Please design the cover over the top contact of a pole-mounted fuse cutout. It keeps ice and rain off and backs up the contact spring.

Take the M10 arm bolt's axis at the arm's top face as datum. The arm is 36 mm wide and ends 16 mm outward. A copper strip, 30 wide and 1.21 thick, lies between arm and cover, and bends upward from about 16 mm inward of the bolt. Under the arm is a 36.5 mm wide hook bracket, which the cover must keep from turning.

The contact spring, 26 mm outside and 21 inside, stands 101.3 mm outward and pushes up with 110 N. It must stay centred. On its axis a rivet, 4 mm in the shank, slides through the cover; its 8 mm head must land 0.5 mm below the datum. The strip's working parts reach 130 mm outward and 23 mm down.

20,000 a year, outdoors.

The spring pushes up 101.3 mm outward of the bolt, which alone holds the cover down, and that makes 11.1 N m. A flat plate 42 wide and 2.28 thick would see about 410 MPa across the 11 mm bolt hole and yield in S235. With sides turned down to a height of 33 mm, the same sheet sees about 10 MPa there, and the sides also shelter the contact.

So it is a channel, 155 mm long, stamped in a progressive die and hot-dip galvanised. The inside width is 37.4 mm: it straddles the arm and leaves the hook bracket about 0.5 mm a side, which keys it.

A boss pressed 4 mm down, 19.5 mm wide at its root, fits inside the spring's 21 mm and puts the landing for the rivet's head at its depth. The 6.5 mm hole in it lets the rivet tilt as the strip swings, and still stops the 8 mm head. At the back, a notch 31 mm wide and 7 mm deep lets the copper strip rise. The lower corners have 9 mm radii.

CAD program (build123d, mm):

```python
"""Hood."""

from math import sqrt
from build123d import *

ARM_Z = 269
ARM_BOLT = 74
BOLT_HOLE = 11
PIVOT_AT, LEAN = (-145.5, -310), 1.4
TUBE_X = -43
TOP_FERRULE_Z = 485
TOP_FERRULE_L = 38
RELIEF_L = 5
CAP_Z = TOP_FERRULE_Z + TOP_FERRULE_L + RELIEF_L
CAP_H = 29
DOME_R = 16
TIP_R = 3
DOME_Z = CAP_H - sqrt(DOME_R**2 - TIP_R**2)
COPPER_T = 1.21
HOOD_T, HOOD_H, HOOD_R, HOOD_FRONT, HOOD_BACK, HOOD_CORNER = 2.28, 33, 2.8, -132, 23, 9
HOOD_W, HOOD_NOTCH_L, HOOD_NOTCH_W = 42, 7, 31
HOOD_TOP = COPPER_T + HOOD_T
DIMPLE_D = 11.5
DIMPLE_H = 4
GUIDE_HOLE = 6.5


def spot(point, y=0):
    return Pos(point[0], y, point[1])


TOP = Pos(-ARM_BOLT, 0, ARM_Z)
PIVOT = spot(PIVOT_AT)
HOLDER = PIVOT * Rot(0, LEAN, 0)
DOME = (TOP.inverse() * HOLDER * Pos(TUBE_X, 0, CAP_Z + DOME_Z)).position
SOCKET_X = DOME.X
HANG = (Align.CENTER, Align.CENTER, Align.MAX)


def outline(points):
    """A face through the points, rounded where a point has a radius."""
    with BuildSketch(mode=Mode.PRIVATE) as face:
        with BuildLine():
            Polyline([p[:2] for p in points], close=True)
        make_face()
        for radius in sorted({p[2] for p in points if p[2:]}):
            corners = [Vector(p[:2]) for p in points if radius in p[2:]]
            fillet([v for v in face.vertices() if Vector(v) in corners], radius)
    return face.sketch


def band(path, thickness):
    """The edge view of a strip that is bent along a middle line."""
    ways = [(Vector(b[:2]) - Vector(a[:2])).normalized() for a, b in zip(path, path[1:])]
    sides = {1: [], -1: []}
    for point, before, after in zip(path, [ways[0], *ways], [*ways, ways[-1]]):
        mitre = Vector(0, 0, 1).cross(before + after) / (1 + before.dot(after))
        for side, edge in sides.items():
            corner = Vector(point[:2]) + mitre * side * thickness / 2
            outer = before.cross(after).Z * side < 0
            edge.append((corner.X, corner.Y, *[r + thickness * outer for r in point[2:]]))
    return outline(sides[-1] + sides[1][::-1])


def channel(width, web, rim, thickness, radius):
    """The middle line (y, z) of a channel, from the heights of its web's middle and of its rims."""
    y = (width - thickness) / 2
    return [(-y, rim), (-y, web, radius), (y, web, radius), (y, rim)]


HOOD = channel(HOOD_W, HOOD_TOP - HOOD_T / 2, HOOD_TOP - HOOD_H, HOOD_T, HOOD_R)

with BuildPart() as hood:
    with BuildSketch(Plane.YZ.offset(HOOD_FRONT)):
        add(band(HOOD, HOOD_T))
    extrude(amount=HOOD_BACK - HOOD_FRONT)
    fillet(hood.edges().filter_by(Axis.Y).group_by(Axis.Z)[0], HOOD_CORNER)
    with Locations((HOOD_BACK, 0)):  # the contact strip rises through this notch
        Box(2 * HOOD_NOTCH_L, HOOD_NOTCH_W, HOOD_H, mode=Mode.SUBTRACT)
    for z, mode in ((COPPER_T, Mode.ADD), (HOOD_TOP, Mode.SUBTRACT)):  # the boss that locates the spring
        with Locations((SOCKET_X, 0, z)):
            Cone(DIMPLE_D / 2, DIMPLE_D / 2 + DIMPLE_H, DIMPLE_H, align=HANG, mode=mode)
    with Locations((SOCKET_X, 0)):
        Hole(GUIDE_HOLE / 2)
    Hole(BOLT_HOLE / 2)

result = hood.part
```
